Six copper contact fingers, each 6 mm thick and together 36.5 mm wide, swing on one of these pins and rest against a second one in a moulded carrier of a 1600 A, 50 Hz circuit breaker; 24,000 are needed a year. The carrier has 6 mm bores in line through two walls 3.6 to 3.9 mm thick, with outer faces at least 44.4 mm apart, and the pin goes in from one side. The fingers have 6.25 mm bores and load the pin with up to 65 N each; an insulating shield passes less than 1 mm from one carrier, so the pin must neither stand out nor creep sideways in service.

At 24,000 a year the pin should come straight off a machine without turning. It is cropped from 6 mm wire and chamfered in a header, and one end is then knurled. The same pin serves as pivot and as stop.

**Material.** Stainless 304 is hardly magnetic, so the 50 Hz field of the fingers heats it little, and it needs no plating that the fingers could rub off.

**Diameter.** Six fingers put 390 N on a span of about 37 mm. Spread evenly, that is 390 × 37/8 = 1,800 Nmm, or 85 MPa in a 6 mm pin.

**Length.** At 44 mm it reaches into both walls and stays inside the carrier's outer faces, clear of the shield.

**Holding.** The last 3.5 mm is knurled to 6.09 mm and bites in one wall. The rest stays at 6 mm, so the fingers keep their 0.25 mm of play. The plain end enters first and has a 0.4 mm chamfer to find the far bore.

CAD program (CadQuery, mm):

```python
"""Finger pin. One end is knurled (drawn as a plain band), and bites in the carrier's wall."""

import cadquery as cq

DOWEL = 6
DOWEL_L = 44
KNURL_L = 3.5

PIN_CHAMFER = 0.4

result = (
    cq.Workplane("XY", origin=(0, 0, -DOWEL_L / 2))
    .circle(DOWEL / 2)
    .extrude(DOWEL_L - KNURL_L)
    .faces(">Z")
    .workplane()
    .circle((DOWEL + 0.09) / 2)
    .extrude(KNURL_L)
    .faces("<Z")
    .edges()
    .chamfer(PIN_CHAMFER)
)
```
